- Closes the front of a stepper motor, carries its front bearing and bolts it to the machine. Datum: mounting face and shaft axis; depths run into the motor.
- Machine plate: 73 mm locating bore; four M6 bolts on a 69.6 mm square, tightened from behind. Nothing else may stand proud.
- Stator: 86 mm square with scooped corners, front face at 17 mm, bore 54 mm. Coil ends fill a ring from 28.2 mm radius to 75.4 mm across flats, forward to 7 mm.
- Four M4 pan-head screws clamp the stator from the front, at (-24, 38.5) and each 90° on.
- Bearing 35 × 11 mm, from 4.5 to 15.5 mm, sliding, with a 0.5 mm shim ahead of it. The shim is picked from 0.2 to 0.8 mm to suit the stator's gauged height; bearing and rotor shift with it. Shaft 15 mm.
- Rotor, 53.76 mm across, starts at 20 mm; radial gap 0.12 mm.
- Loads: 291 N radial, 110 N forward, 8 N m.
- Indoors, dry. 10,000 a year.

The 0.12 mm rotor gap rules this part: bearing seat, stator spigot and pilot must share one axis. Most of the rest can stay as cast.

A380 die casting suits 10,000 a year and forms the hollow for the coil ends, the hub pockets and the screw pockets with draft. Machined faces carry 0.5 mm of stock; the bearing seat, with its draft, has 0.3 mm a side at the mouth and 0.8 mm at the floor.

The lathe then cuts a 35.02 mm seat down to 4 mm, and a 53.98 mm spigot that enters the stator by 2 mm and stops 1 mm short of the rotor. A 28 mm relief gives the turning inner ring 1 mm of air. With the thinnest shim, 0.2 mm, both gaps are 0.7 mm. The pilot is 73 mm across and 1.6 mm high.

The flange is 9 mm thick. Behind it the body follows the stator's scooped outline, so a key reaches the M6 bolts. Tie-screw pockets are 4 mm deep and sink the 3.1 mm heads below the mounting face. They open through the flange's edge.

CAD program (FreeCAD, mm):

```python
"""Front bell."""

import math
import FreeCAD as App
import Part
from FreeCAD import Vector

LEAD_IN = 0.5
M4_CLEAR = 4.5
STOCK = 0.5  # on the faces of a casting that are machined; about half of it a side at the mouth of the bearing seat
CAST_DRAFT = 1.5
CORE_DRAFT = 3
FRAME, FLANGE_T, FLANGE_R = 86, 9, 5  # NEMA 34
BOLT_PITCH, BOLT_D = 69.6, 6.5  # NEMA 34
BOLTS = [(x * BOLT_PITCH / 2, y * BOLT_PITCH / 2) for x in (1, -1) for y in (1, -1)]
PILOT_D, PILOT_H, PILOT_CHAMFER = 73, 1.6, 0.3  # NEMA 34
LOBE_R, SCOOP_R = 4.5, 3  # the scoops leave 6.2 round each bolt hole: an M6 head ISO 4762 with its washer
TIE_X = 24
TIE_Y = 38.5
TIES = [(-TIE_X, TIE_Y), (-TIE_Y, -TIE_X), (TIE_X, -TIE_Y), (TIE_Y, TIE_X)]
SPARE_LOBES = [(-x, y) for x, y in TIES]
TIE_POCKET_W = 8.4
TIE_POCKET_H = 4
SHEET_T, STATOR_SHEETS = 0.5, 156  # the stack is gauged under load and brought within 0.25 of its height by a sheet more or less
STACK_Z = 17
STACK_L = STATOR_SHEETS * SHEET_T
BORE_D = 54
CORES = 6
CORE_SHEETS = 22
MAGNET_T = 2
CORE_L = CORE_SHEETS * SHEET_T
ROTOR_L = CORES * CORE_L + CORES // 2 * MAGNET_T  # the pack is gauged as it grows, and cores with a sheet more or less keep the whole within 0.25
ROTOR_Z = STACK_Z + (STACK_L - ROTOR_L) / 2
BEARING_D = 35
BEARING_W = 11
BEARING_PLAY = 0.02
SHOULDER_L = 4.5
SHIM_T = 0.5
SEAT_Z = ROTOR_Z - SHOULDER_L
FRONT_BEARING_Z = SEAT_Z - BEARING_W
FRONT_SEAT_Z = FRONT_BEARING_Z - SHIM_T
SPIGOT_H, SPIGOT_CHAMFER, SPIGOT_PLAY = 2, 0.3, 0.02  # the spigot stays 1 clear of the rotor, or 0.7 with the thinnest shim
ROOM_W, ROOM_DIAGONAL, ROOM_D = 38.5, 40, 83
LIGHTENING_D = 4.5
CORED_UNDER = 0.4
FRONT_FLOOR = 2.5
HUB_POCKET_IN, HUB_POCKET_OUT, HUB_RIB, HUB_RIBS = 20, 25, 5, 8
HUB_POCKET_R = 1.8
FRONT_HOLE_D = 18
RELIEF_D = 28
RELIEF_H = 0.5
WALL = 2

ORIGIN, AXIS_Z = Vector(0, 0, 0), Vector(0, 0, 1)


def tan(degrees):
    return math.tan(math.radians(degrees))


def polar(r, degrees, z=0):
    a = math.radians(degrees)
    return Vector(r * math.cos(a), r * math.sin(a), z)


def line(a, b):
    return Part.LineSegment(a, b).toShape()


def arc(a, b, c):
    return Part.Arc(a, b, c).toShape()


def outline(points, radii):
    """A wire through the corners, each rounded with its own radius."""
    rounds = []
    for i, at in enumerate(points):
        a = (points[i - 1] - at).normalize()
        b = (points[(i + 1) % len(points)] - at).normalize()
        half = a.getAngle(b) / 2
        middle = (a + b).normalize()
        r = radii[i]
        rounds.append((at + a * (r / math.tan(half)), at + middle * (r / math.sin(half) - r), at + b * (r / math.tan(half))))
    edges = []
    for i, corner in enumerate(rounds):
        edges.append(arc(*corner))
        edges.append(line(corner[2], rounds[(i + 1) % len(rounds)][0]))
    return Part.Wire(edges)


def loft(a, b):
    return Part.makeLoft([a, b], True, True)


def revolved(points):
    """A full turn about Z of a profile given as (radius, z)."""
    corners = [Vector(r, 0, z) for r, z in points]
    return Part.Face(Part.makePolygon(corners + corners[:1])).revolve(ORIGIN, AXIS_Z, 360)


def pins(points, d, z, h, draft):
    """Round pins of diameter d at z, narrowing along h."""
    r, length = d / 2, abs(h)
    return [Part.makeCone(r, r - length * tan(draft), length, Vector(x, y, z), Vector(0, 0, math.copysign(1, h))) for x, y in points]


def drills(points, d):
    return [Part.makeCylinder(d / 2, STACK_Z + SPIGOT_H + PILOT_H + 2, Vector(x, y, -PILOT_H - 1)) for x, y in points]


def flange_outline(z, inset=0):
    half = FRAME / 2 - inset
    points = [Vector(half, half, z), Vector(-half, half, z), Vector(-half, -half, z), Vector(half, -half, z)]
    return outline(points, [FLANGE_R - inset] * 4)


def body_outline(z, inset=0):
    """The motor's section: a square whose corners are scooped out for the mounting bolts."""
    half = FRAME / 2 - inset
    lobe = TIE_X + LOBE_R - inset
    waist = half * math.sqrt(2) - lobe  # the yoke is as thick at the scoops as at the sides
    corner = [(half, lobe), (waist, lobe), (lobe, waist), (lobe, half)]
    points = [App.Rotation(AXIS_Z, turn).multVec(Vector(x, y, z)) for turn in range(0, 360, 90) for x, y in corner]
    return outline(points, [LOBE_R - inset, SCOOP_R + inset, SCOOP_R + inset, LOBE_R - inset] * 4)


def hub_pocket(z, inset=0):
    """The pocket between the first two ribs."""
    step = 360 / HUB_RIBS
    r = HUB_POCKET_R - inset
    side = HUB_RIB / 2 + HUB_POCKET_R
    r_out, r_in = HUB_POCKET_OUT - HUB_POCKET_R, HUB_POCKET_IN + HUB_POCKET_R
    a_out, a_in = math.degrees(math.asin(side / r_out)), math.degrees(math.asin(side / r_in))
    rounds = []
    for centre, start, end in (
        (polar(r_out, step - a_out, z), step - a_out, step + 90),
        (polar(r_in, step - a_in, z), step + 90, step + 180 - a_in),
        (polar(r_in, a_in, z), a_in + 180, 270),
        (polar(r_out, a_out, z), 270, 360 + a_out),
    ):
        rounds.append([centre + polar(r, a) for a in (start, (start + end) / 2, end)])
    return Part.Wire([
        arc(*rounds[0]),
        line(rounds[0][2], rounds[1][0]),
        arc(*rounds[1]),
        arc(rounds[1][2], polar(HUB_POCKET_IN + inset, step / 2, z), rounds[2][0]),
        arc(*rounds[2]),
        line(rounds[2][2], rounds[3][0]),
        arc(*rounds[3]),
        arc(rounds[3][2], polar(HUB_POCKET_OUT - inset, step / 2, z), rounds[0][0]),
    ])


def room_outline(z, grow=0):
    r = ROOM_D / 2 + grow
    spans = [math.degrees(math.acos((half + grow) / r)) for half in (ROOM_W, ROOM_DIAGONAL)]
    edges = []
    for i in range(8):
        turn, span, following = 45 * i, spans[i % 2], spans[(i + 1) % 2]
        start, end = turn + span, turn + 45 - following
        edges.append(line(polar(r, turn - span, z), polar(r, start, z)))
        edges.append(arc(polar(r, start, z), polar(r, (start + end) / 2, z), polar(r, end, z)))
    return Part.Wire(edges)


def bell_room(face, floor, seat_floor):
    """What the die's core leaves hollow in a bell: the room of the coil ends, and the seat and pockets of the bearing hub."""
    mouth, hub_top = face + STOCK, face + SPIGOT_H + STOCK
    hub_r, hub_h, seat_h = BORE_D / 2 + STOCK, hub_top - floor, hub_top - seat_floor - STOCK
    room = loft(room_outline(mouth), room_outline(floor, -(mouth - floor) * tan(CORE_DRAFT)))
    room = room.fuse(Part.Face(room_outline(mouth)).extrude(Vector(0, 0, SPIGOT_H + 1)))
    room = room.cut(Part.makeCone(hub_r + hub_h * tan(CORE_DRAFT - 1), hub_r, hub_h, Vector(0, 0, floor)))
    pocket = loft(hub_pocket(hub_top), hub_pocket(floor, hub_h * tan(CORE_DRAFT)))
    pockets = [pocket.rotated(ORIGIN, AXIS_Z, i * 360 / HUB_RIBS) for i in range(HUB_RIBS)]
    seat = pins([(0, 0)], BEARING_D - STOCK, hub_top, -seat_h, CORE_DRAFT - 1)
    return room.multiFuse(pockets + seat)


def bell_cuts(face, seat_floor):
    """What the lathe takes off a bell's inner side: stator face, spigot, and the bearing seat with a relief for the inner ring."""
    spigot, seat, top, past = (BORE_D - SPIGOT_PLAY) / 2, (BEARING_D + BEARING_PLAY) / 2, face + SPIGOT_H, face + SPIGOT_H + 2 * STOCK
    return revolved([(0, past), (FRAME, past), (FRAME, face), (spigot, face), (spigot, top - SPIGOT_CHAMFER), (spigot - SPIGOT_CHAMFER, top), (seat + LEAD_IN, top),
                     (seat, top - LEAD_IN), (seat, seat_floor), (RELIEF_D / 2, seat_floor), (RELIEF_D / 2, seat_floor - RELIEF_H), (0, seat_floor - RELIEF_H)])


def tie_pockets():
    """Pockets for the screws' heads, open to the sides of the flange."""
    def section(z, grow=0):
        r, end = TIE_POCKET_W / 2 + grow, TIE_Y + TIE_POCKET_W
        a, b = Vector(-TIE_X - r, TIE_Y, z), Vector(-TIE_X + r, TIE_Y, z)
        c, d = Vector(-TIE_X + r, end, z), Vector(-TIE_X - r, end, z)
        return Part.Wire([arc(a, Vector(-TIE_X, TIE_Y - r, z), b), line(b, c), line(c, d), line(d, a)])

    pocket = loft(section(TIE_POCKET_H), section(-STOCK, (TIE_POCKET_H + STOCK) * tan(CORE_DRAFT)))
    return [pocket.rotated(ORIGIN, AXIS_Z, i * 360 / len(TIES)) for i in range(len(TIES))]


def front_bell_casting():
    flange = loft(flange_outline(FLANGE_T), flange_outline(-STOCK, (FLANGE_T + STOCK) * tan(CAST_DRAFT)))
    body_top = STACK_Z + STOCK
    body = loft(body_outline(FLANGE_T), body_outline(body_top, (body_top - FLANGE_T) * tan(CAST_DRAFT)))
    bell = flange.fuse(body)
    bell = bell.fuse(Part.makeCylinder(PILOT_D / 2 + STOCK, PILOT_H, Vector(0, 0, -PILOT_H)))
    bell = bell.fuse(Part.makeCylinder(ROOM_W - 1, SPIGOT_H + STOCK, Vector(0, 0, STACK_Z)))
    bell = bell.removeSplitter().cut(bell_room(STACK_Z, FRONT_FLOOR, FRONT_SEAT_Z))
    within = Part.Face(room_outline(FRONT_FLOOR)).extrude(Vector(0, 0, TIE_POCKET_H))
    walls = pins(TIES, TIE_POCKET_W + 2 * WALL, FRONT_FLOOR, TIE_POCKET_H, CORE_DRAFT)  # wall round the screws' pockets
    for wall in walls:
        bell = bell.fuse(wall.common(within))
    bell = bell.removeSplitter()
    for pocket in tie_pockets():
        bell = bell.cut(pocket)
    holes = pins(SPARE_LOBES, LIGHTENING_D, body_top, FRONT_FLOOR - body_top, CAST_DRAFT)
    holes += pins(TIES, M4_CLEAR - CORED_UNDER, body_top, TIE_POCKET_H - body_top, CAST_DRAFT)
    holes += pins(BOLTS, BOLT_D - CORED_UNDER, -STOCK, FLANGE_T + STOCK, CAST_DRAFT)
    for hole in holes:
        bell = bell.cut(hole)
    return bell


pilot = PILOT_D / 2
bell = front_bell_casting()
bell = bell.cut(revolved([(pilot - PILOT_CHAMFER, -PILOT_H), (pilot, PILOT_CHAMFER - PILOT_H), (pilot, 0), (FRAME, 0), (FRAME, -PILOT_H)]))
bell = bell.cut(bell_cuts(STACK_Z, FRONT_SEAT_Z))
holes = drills([(0, 0)], FRONT_HOLE_D) + drills(BOLTS, BOLT_D)
holes += [Part.makeCone(BOLT_D / 2 + LEAD_IN, BOLT_D / 2, LEAD_IN, Vector(x, y, 0)) for x, y in BOLTS]
holes += drills(TIES, M4_CLEAR)
for hole in holes:
    bell = bell.cut(hole)

result = bell.removeSplitter()
Part.show(result)
```
